Users must see the rotor of a small centrifuge through this cover, which also has to hold in a 3 g tube flying at 23 m/s. Taking the spin axis and the bench as datum, y rearward: it rests on a flat deck 57 mm high, within a ledge of 65.3 mm radius forward of y −40.6, and clears tubes that sweep 52 mm out and 95 mm up; the machine may be 125 mm high. It swings 100° on a 2 mm pin, 57 mm long, at y 69.5, height 60, which turns in a fixed block 40.5 mm wide, and must then stay open unaided. At the front a sprung lifter at x 5.3, pressed down to height 46, and a hook 6 mm wide with its holding face at height 50, from y −64.5 to −62.2, work below a deck slot 20.5 mm wide between 60.5 and 65 mm radius. It is wiped with 70% alcohol; 10,000 are made yearly.

Clear and tough points to polycarbonate. A thrown tube brings 0.5 × 0.003 × 23² = 0.8 J, which a 2 mm dome should hold; that is to be tested. The part is injection moulded in a polished tool, with a sprue on the crown.

The dome is half an ellipsoid, 62.3 mm in radius and topped at 112 mm. A tongue 16 mm wide hangs from its front edge to height 46, where it stands on the lifter. Its window, 8.5 × 4.5 mm, starts at 49.5, so the hook enters with 0.5 mm to spare.

Two ears straddle the block with 0.25 mm each side. Their holes are 1.99 mm and grip the pin by its knurl, so it turns in the block. A heel behind each knuckle meets the deck at 100°, when the dome's weight lies behind the pin and keeps it open. A round tab stands 3 to 4 mm out from the front for a fingertip.

The model, in CadQuery:

```python
"""Lid."""

import cadquery as cq
from math import cos, radians, sin, tan

WALL = 2
DRAFT = 0.7  # degrees, on tall walls and bosses
DECK_Z = 57
REAR_R = 10
BLOCK_W = 40.5
BLOCK_D = 7
HINGE_Y = 69.5
HINGE_Z = 60
PIN_D = 2
EAR_HOLE = PIN_D - 0.01  # a pin's knurl, drawn smooth, bites into it
DOME_R, DOME_H, DOME_Z = 62.3, 49.3, 62.5
CROWN_D, CROWN_Z, CROWN_RIM, CROWN_DIP = 26.6, 112, 1.3, 0.4
SECTOR_RISE, SECTOR_R, SECTOR_ANGLE = 1.5, 19.5, 52
BRIM_R, BRIM_Y, BRIM_Z, BRIM_SLOPE = 64.8, -40, 69.2, 2.3
EAR_W, EAR_Z, KNUCKLE_R, HEEL_ANGLE = 67.6, 63.3, 2.8, 6
TAB_Y, TAB_Z, TAB_R = -64, 78, 11
TONGUE_W, TONGUE_Z = 16, 46
CATCH_W, CATCH_Z, CATCH_H = 8.5, 49.5, 4.5  # the tongue's window


def dome(rise):
    """Half an ellipsoid on a short drafted foot."""
    r, h = DOME_R + rise, DOME_H + rise
    return (
        cq.Workplane("YZ")
        .spline(
            [(r * cos(radians(a)), DOME_Z + h * sin(radians(a))) for a in range(0, 91, 10)],
            tangents=[(-0.02, 1), (-1, 0)],
        )
        .lineTo(0, DECK_Z)
        .lineTo(r + 0.1, DECK_Z)
        .close()
        .revolve(360, (0, 0, 0), (0, 1, 0))
    )


def lid_form(inset):
    """Dome, raised front sector and brim as a solid; with an inset, the room inside them."""
    deck = cq.Workplane("XY", origin=(0, 0, DECK_Z))
    apex, reach = -inset / sin(radians(SECTOR_ANGLE)), 70 * tan(radians(SECTOR_ANGLE))
    sector = (
        deck.polyline([(0, apex), (-reach, apex - 70), (reach, apex - 70)])
        .close()
        .extrude(60)
        .cut(cq.Workplane("XY", origin=(0, 0, DECK_Z)).circle(SECTOR_R + inset).extrude(60))
        .intersect(dome(SECTOR_RISE - inset))
    )

    r, front = BRIM_R - inset, BRIM_Y + inset
    slope = radians(BRIM_SLOPE)
    above = (
        cq.Workplane(cq.Plane((0, 0, BRIM_Z - inset), (1, 0, 0), (0, sin(slope), cos(slope))))
        .rect(200, 200)
        .extrude(50)
    )
    brim = (
        cq.Workplane("XY", origin=(0, 0, DECK_Z))
        .moveTo(-r, 0)
        .lineTo(-r, front + 1.5)
        .tangentArcPoint((1.5, -1.5))
        .lineTo(r - 1.5, front)
        .tangentArcPoint((1.5, 1.5))
        .lineTo(r, 0)
        .threePointArc((0, r), (-r, 0))
        .close()
        .extrude(20, taper=DRAFT)
        .cut(above)
        .faces(">Z")
        .edges()
        .fillet(1)
    )
    return sector.union(dome(-inset)).union(brim)


def ear_plan(inset):
    return (
        cq.Sketch()
        .push([(0, HINGE_Y + KNUCKLE_R + 0.2 - inset - 20)])
        .rect(EAR_W - 2 * inset, 40)
        .reset()
        .vertices()
        .fillet(REAR_R - inset)
        .reset()
    )


# the heel behind the knuckle lies on the deck when the lid is open
heel = radians(HEEL_ANGLE)
heel_y = HINGE_Y + KNUCKLE_R * cos(heel)
heel_z = HINGE_Z + KNUCKLE_R * sin(heel)
ear_side = (
    cq.Workplane("YZ")
    .moveTo(HINGE_Y - 40, HINGE_Z - KNUCKLE_R)
    .lineTo(HINGE_Y, HINGE_Z - KNUCKLE_R)
    .threePointArc(
        (HINGE_Y + KNUCKLE_R * cos(radians(45)), HINGE_Z - KNUCKLE_R * sin(radians(45))),
        (heel_y, heel_z),
    )
    .lineTo(heel_y - 5 * sin(heel), heel_z + 5 * cos(heel))
    .lineTo(HINGE_Y - 40, heel_z + 5 * cos(heel))
    .close()
    .extrude(EAR_W, both=True)
)
ear_room = (
    ear_plan(WALL)
    .push([(0, HINGE_Y - KNUCKLE_R + 5)])
    .rect(EAR_W, 10, mode="s")
    .reset()
    .push([(0, HINGE_Y - 6.5 + 5)])
    .rect(BLOCK_W + 5, 10, mode="s")
    .reset()
    .push([(0, HINGE_Y)])
    .rect(BLOCK_W + 0.5, 20)
    .reset()
    .clean()
)
ears = (
    cq.Workplane("XY", origin=(0, 0, DECK_Z))
    .placeSketch(ear_plan(0))
    .extrude(EAR_Z - DECK_Z, taper=DRAFT)
    .intersect(ear_side)
    .cut(
        cq.Workplane("XY", origin=(0, 0, DECK_Z))
        .placeSketch(ear_room)
        .extrude(EAR_Z - WALL - DECK_Z, taper=DRAFT)
    )
    .cut(
        cq.Workplane("XY", origin=(0, HINGE_Y, DECK_Z))
        .box(BLOCK_W + 0.5, BLOCK_D + 2, 10, centered=(True, True, False))
    )
    .cut(
        cq.Workplane("YZ", origin=(0, HINGE_Y, HINGE_Z))
        .circle(EAR_HOLE / 2)
        .extrude(EAR_W / 2, both=True)
    )
    .union(
        cq.Workplane("XY", origin=(1.5 - EAR_W / 2, 59.5, EAR_Z))
        .box(2, 3.5, 0.8, centered=(True, True, False))  # pad on the left ear
    )
)

r = DOME_R + SECTOR_RISE + 0.1
tongue = (
    cq.Workplane("XZ")
    .polyline([
        (r, DECK_Z),
        (r - WALL, DECK_Z),
        (r - WALL + 0.1, TONGUE_Z),
        (r - 0.7, TONGUE_Z),
        (r - 0.1, TONGUE_Z + 1),
    ])
    .close()
    .revolve(360, (0, 0, 0), (0, 1, 0))
    .intersect(
        cq.Workplane("XY", origin=(0, -r, DECK_Z))
        .rect(TONGUE_W, 10)
        .extrude(TONGUE_Z - DECK_Z, taper=DRAFT)
    )
    .cut(
        cq.Workplane("XY", origin=(0, -r, CATCH_Z))
        .box(CATCH_W, 10, CATCH_H, centered=(True, True, False))
    )
)

crown = (
    cq.Workplane("XY", origin=(0, 0, CROWN_Z - 2))
    .circle(CROWN_D / 2)
    .extrude(2)
    .faces(">Z")
    .edges()
    .fillet(0.6)
)
crown_dip = cq.Workplane(
    obj=cq.Solid.makeCone(
        CROWN_D / 2 - CROWN_RIM - CROWN_DIP,
        CROWN_D / 2 - CROWN_RIM,
        CROWN_DIP,
        pnt=cq.Vector(0, 0, CROWN_Z - CROWN_DIP),
    )
)
tab = cq.Workplane("XY", origin=(0, TAB_Y + TAB_R, TAB_Z)).circle(TAB_R).extrude(WALL)
lid = (
    lid_form(0)
    .union(ears)
    .union(crown)
    .cut(crown_dip)
    .union(tab)
    .cut(lid_form(WALL))
    .union(tongue)
)

result = lid
```
